Design the top cover of a 1.4 kg window cleaning robot that is lifted with one hand; 100,000 a year. Measure from the body's centre in the seam plane, z up. The chassis there is 208 mm square with R10 corners and a lip 1 mm thick and 2 mm high, set in 1.2 mm. Its screw towers at (±74, ±64) end at z 13 and take 2.9 mm screws from below. A round exhaust duct, 74 mm across, ends flush with the top at z 28; its ears, at (±37, ±20), have their upper faces at z 20.8 and take 2 mm screws from below. An M12 socket with two flats sits at (53, -59), its panel face at z 18, and takes a plug whose ring nut must turn freely. A rope eye of 3 x 17 mm rises at (-52, -59) to z 27.8, and hooks up to 6 x 60 mm must thread its hole at z 19.3. A 20 mm speaker faces up at (0, 52.5), z 10. Mist nozzles of 21 mm leave both ends, centred on the seam.

One hand has to hold the robot, so two curved finger pockets, 21 mm wide and 16 mm deep, flank the duct and leave a grip of 84 mm. The cover is moulded in ABS. Every opening points up or down, and the nozzle openings are only half-round at the seam, so the mould needs no side core.

The sides are 2.2 mm thick and the top 2.5 mm, with ribs of 1.2 mm under it to stiffen the wide flat areas. With straight sides the ribs, the rebate for the chassis lip, the duct's opening, the speaker's seat and the sound holes would drag in the mould, so their sides lean by 0.6°; over their height of 2.5 mm the ribs thin to 1.15 mm. A trough 18 mm wide runs from behind the rope eye into one pocket, so that a long hook can lie down to be threaded. The socket sits in a well 22 mm across, which leaves the plug's ring nut free to turn.

The speaker hangs under a pocket's floor, behind 19 holes of 1.9 mm. Four long bosses reach down to the chassis towers, so no screw shows on top.

CAD program (FreeCAD, mm):

```python
"""Cover. Here z = 0 is the glass, 29 mm below the seam plane from which the brief measures."""

import math
import FreeCAD as App
import Part
from FreeCAD import Vector

DRAFT = 0.6  # degrees, on ribs, bosses, holes, the lip rebate, the duct's opening, the speaker's seat and the eye's slit
LEAD_IN = 0.3  # at the mouths of pilot holes, seats and bores


def four(x, y):
    return [(sx * x, sy * y) for sy in (1, -1) for sx in (1, -1)]


def polar(r, angle):
    return r * math.cos(math.radians(angle)), r * math.sin(math.radians(angle))


SMALL_BOSS = 5
SMALL_PILOT = 1.6
BIG_BOSS = 6.4
BIG_PILOT = 2.3
BODY, BODY_R = 208, 10
WALL, SIDE_WALL, TOP_WALL, RIB, RIB_H = 2, 2.2, 2.5, 1.2, 2.5
SEAM_Z = 29
TOP_Z = 57
CEILING_Z = TOP_Z - TOP_WALL
LIP, LIP_H, EDGE_R = 1, 2, 9
TOWERS = four(74, 64)
TOWER_Z = 42
COVER_RIB_PITCH, COVER_RIBS = 24.6, 7
END_RIB_Y = 93
BEAM_Y = (54, 59, 64)
GRIP_R, GRIP_W, GRIP_ARC, GRIP_Z = 52.5, 21, 48, 41
WELL_D, WELL_Z = 22, 47
SOCKET_AT, SOCKET_HOLE, SOCKET_FLATS, EYE_AT = (53, -BEAM_Y[1]), 12.2, 11.2, (-52, -BEAM_Y[1])
TROUGH_W, TROUGH_X = 18, (-67.5, -12)  # it runs from behind the rope eye into a finger pocket, so that a snap hook can lie down to be threaded
SPEAKER_AT, SOUND_HOLE, SOUND_PITCH = (0, GRIP_R), 1.9, 3
FAN_R = 37
DUCT_EAR_Z = 47.4
DUCT_EAR_T = 2.4
DUCT_EARS = four(*polar(42, 28))
MIST_Z = SEAM_Z
SNOUT_D = 21
EYE_T = 3
EYE_D = 17


def outline(arcs, z, inset):
    """A closed wire through arcs (centre, radius, start angle, end angle), joined by lines and set in by so much."""
    runs = []
    for (x, y), r, start, end in arcs:
        r -= math.copysign(inset, end - start)
        runs.append([Vector(x, y, z) + Vector(*polar(r, a), 0) for a in (start, (start + end) / 2, end)])
    edges = []
    for run, following in zip(runs, runs[1:] + runs[:1]):
        edges.append(Part.Arc(*run).toShape())
        if (following[0] - run[2]).Length > 1e-6:
            edges.append(Part.makeLine(run[2], following[0]))
    return Part.Wire(edges)


def drafted(amount, arcs, z, lean=DRAFT):
    """Extrudes an outline along z, its sides leaning in from the outline's plane."""
    inset = abs(amount) * math.tan(math.radians(lean))
    return Part.makeLoft([outline(arcs, z, 0), outline(arcs, z + amount, inset)], True, True)


def drafted_box(amount, at, width, length, z):
    wires = []
    for height in (0, amount):
        inset = abs(height) * math.tan(math.radians(DRAFT))
        x, y = width / 2 - inset, length / 2 - inset
        corners = [Vector(at[0] + i * x, at[1] + j * y, z + height) for i, j in ((1, 1), (-1, 1), (-1, -1), (1, -1))]
        wires.append(Part.makePolygon(corners + corners[:1]))
    return Part.makeLoft(wires, True, True)


def cones(places, d, start, end, lean=DRAFT):
    """Round drafted blocks, widest at their start."""
    h = abs(end - start)
    tip = d / 2 - h * math.tan(math.radians(lean))
    way = Vector(0, 0, math.copysign(1, end - start))
    return [Part.makeCone(d / 2, tip, h, Vector(x, y, start), way) for x, y in places]


def holes(places, d, start, end, lead_in=0):
    tools = cones(places, d, start, end)
    if lead_in:
        mouth = start + math.copysign(lead_in + 0.1, end - start)
        tools += cones(places, d + 2 * lead_in, start, mouth, 45)
    return tools


def rounded(width, length, r, at=(0, 0)):
    x, y = width / 2 - r, length / 2 - r
    signs = ((1, 1), (-1, 1), (-1, -1), (1, -1))
    return [((at[0] + i * x, at[1] + j * y), r, 90 * k, 90 * k + 90) for k, (i, j) in enumerate(signs)]


def square(inset):
    """The body's outline, set in by so much."""
    return rounded(BODY - 2 * inset, BODY - 2 * inset, BODY_R - inset)


def nozzle_ports():
    """The two round openings for the mist nozzles, half in the chassis and half in the cover"""
    port = Part.makeCylinder(SNOUT_D / 2 + 0.25, 8, Vector(0, 0, -4)).rotated(Vector(0, 0, 0), Vector(1, 0, 0), 90)
    return [port.translated(Vector(0, y, MIST_Z)) for y in (BODY / 2, -BODY / 2)]


def cover_pockets(grow):
    """The two finger pockets on either side of the fan, by which the robot is held, and the trough for the rope's hook"""
    blend = 5
    half = GRIP_W / 2 + grow
    trough_r = TROUGH_W / 2

    first, last = 90 - GRIP_ARC / 2, 90 + GRIP_ARC / 2
    plain = [
        ((0, 0), GRIP_R + half, first, last),
        (polar(GRIP_R, last), half, last, last + 180),
        ((0, 0), GRIP_R - half, last, first),
        (polar(GRIP_R, first), half, first - 180, first),
    ]

    first, last = 270 - GRIP_ARC / 2, 270 + GRIP_ARC / 2
    grip_end = polar(GRIP_R, first)
    trough_left = (TROUGH_X[0] + trough_r, EYE_AT[1])
    trough_right = (TROUGH_X[1] - trough_r, EYE_AT[1])

    # centre of the blend between the trough's inner side and the pocket's end
    rise = EYE_AT[1] + trough_r + blend - grip_end[1]
    run = -math.sqrt((GRIP_W / 2 + blend) ** 2 - rise ** 2)
    inner = (grip_end[0] + run, grip_end[1] + rise)
    inner_angle = math.degrees(math.atan2(rise, run))

    # centre of the blend between the trough's end and the pocket's outer side
    reach = math.hypot(*trough_right)
    outer_r = GRIP_R + GRIP_W / 2 + blend
    turn = math.acos((outer_r ** 2 + reach ** 2 - (trough_r + blend) ** 2) / (2 * outer_r * reach))
    outer_angle = 360 + math.degrees(math.atan2(trough_right[1], trough_right[0]) + turn)
    outer = polar(outer_r, outer_angle)
    end_angle = math.degrees(math.atan2(outer[1] - trough_right[1], outer[0] - trough_right[0]))

    with_trough = [
        ((0, 0), GRIP_R + half, outer_angle, last),
        (polar(GRIP_R, last), half, last, last + 180),
        ((0, 0), GRIP_R - half, last, first),
        (grip_end, half, first - 180, inner_angle),
        (inner, blend - grow, inner_angle + 180, 270),
        (trough_left, trough_r + grow, 90, 270),
        (trough_right, trough_r + grow, -90, end_angle),
        (outer, blend - grow, end_angle + 180, outer_angle - 180),
    ]
    return [plain, with_trough]


SPEAKER_D = 20  # outside diameter
SPEAKER_RIM = 1.6  # width of the gasket on the rim

wells = [SOCKET_AT]

body = drafted(TOP_Z - SEAM_Z, square(0), SEAM_Z, 1.5)
body = body.makeFillet(EDGE_R, [e for e in body.Edges if e.CenterOfMass.z > TOP_Z - 0.01])
room = drafted(CEILING_Z - SEAM_Z, square(SIDE_WALL), SEAM_Z, 1.5)
room = room.makeFillet(EDGE_R - SIDE_WALL, [e for e in room.Edges if e.CenterOfMass.z > CEILING_Z - 0.01])
cover = body.cut(room)
cover = cover.cut(drafted(LIP_H + 0.2, square(SIDE_WALL - LIP - 0.2), SEAM_Z))
cover = cover.cut(nozzle_ports())

# ceiling ribs
ribs = []
for i in range(COVER_RIBS):
    at = COVER_RIB_PITCH * (i - (COVER_RIBS - 1) / 2)
    ribs.append(drafted_box(-RIB_H, (at, 0), RIB, 2 * END_RIB_Y, CEILING_Z))
    ribs.append(drafted_box(-RIB_H, (0, at), 2 * END_RIB_Y, RIB, CEILING_Z))
clearing = cones([(0, 0)], 2 * (FAN_R + 3), CEILING_Z, CEILING_Z - RIB_H, -DRAFT)[0]
clearing = clearing.rotated(Vector(0, 0, 0), Vector(0, 0, 1), 20)  # keeps the seam between the ribs
grid = ribs[0].multiFuse(ribs[1:]).removeSplitter().cut(clearing)
cover = cover.fuse(grid).removeSplitter()

# finger pockets, the hook's trough, and a well for the supply plug's ring nut
blocks = [drafted(GRIP_Z - WALL - CEILING_Z, arcs, CEILING_Z, 3) for arcs in cover_pockets(WALL - 0.1)]
blocks += cones(wells, WELL_D + 2 * WALL - 0.2, CEILING_Z, WELL_Z - WALL, 3)
cover = cover.fuse(blocks).removeSplitter()
hollows = [drafted(GRIP_Z - TOP_Z, arcs, TOP_Z, 3) for arcs in cover_pockets(0)]
hollows += cones(wells, WELL_D, TOP_Z, WELL_Z, 3)
cover = cover.cut(hollows)
rims = [
    e for e in cover.Edges
    if e.CenterOfMass.z > TOP_Z - 0.01 and max(abs(e.CenterOfMass.x), abs(e.CenterOfMass.y)) < 85
]
cover = cover.makeFillet(2.5, rims)
cover = cover.makeFillet(2, [e for e in cover.Edges if abs(e.CenterOfMass.z - GRIP_Z) < 0.01])

# M12 panel socket with two flats
socket = cones([SOCKET_AT], SOCKET_HOLE, WELL_Z, WELL_Z - WALL)[0]
socket = socket.rotated(Vector(*SOCKET_AT, 0), Vector(0, 0, 1), 90)  # the flats take the seam away
socket = socket.common(drafted_box(-WALL, SOCKET_AT, 2 * SOCKET_HOLE, SOCKET_FLATS, WELL_Z))
cover = cover.cut(socket)

# the rope eye comes up through a slit
cover = cover.cut(drafted(GRIP_Z - WALL - TOP_Z, rounded(EYE_T + 1.1, EYE_D + 1.1, 0.6, EYE_AT), TOP_Z))

# speaker seat and sound holes
cover = cover.fuse(cones([SPEAKER_AT], SPEAKER_D + 2.4, GRIP_Z - WALL, GRIP_Z - WALL - 2)).removeSplitter()
cover = cover.cut(holes([SPEAKER_AT], SPEAKER_D + 0.2, GRIP_Z - WALL - 2, GRIP_Z - WALL, LEAD_IN))
cover = cover.cut(holes([SPEAKER_AT], SPEAKER_D - 2 * SPEAKER_RIM, GRIP_Z - WALL, GRIP_Z - WALL + 0.7))
sounds = [SPEAKER_AT]
for k in (1, 2):
    for i in range(6 * k):
        x, y = polar(SOUND_PITCH * k, 60 * i / k)
        sounds.append((SPEAKER_AT[0] + x, SPEAKER_AT[1] + y))
cover = cover.cut(holes(sounds, SOUND_HOLE, GRIP_Z, GRIP_Z - WALL))

cover = cover.cut(holes([(0, 0)], 2 * FAN_R + 0.4, TOP_Z, CEILING_Z))

# drafted bosses, with pilot holes from their ends back to the ceiling
for places, d, top, pilot in (
    (TOWERS, BIG_BOSS, TOWER_Z, BIG_PILOT),
    (DUCT_EARS, SMALL_BOSS, DUCT_EAR_Z + DUCT_EAR_T, SMALL_PILOT),
):
    cover = cover.fuse(cones(places, d, CEILING_Z, top)).removeSplitter()
    cover = cover.cut(holes(places, pilot, top, CEILING_Z, LEAD_IN))

result = cover
Part.show(result)
```
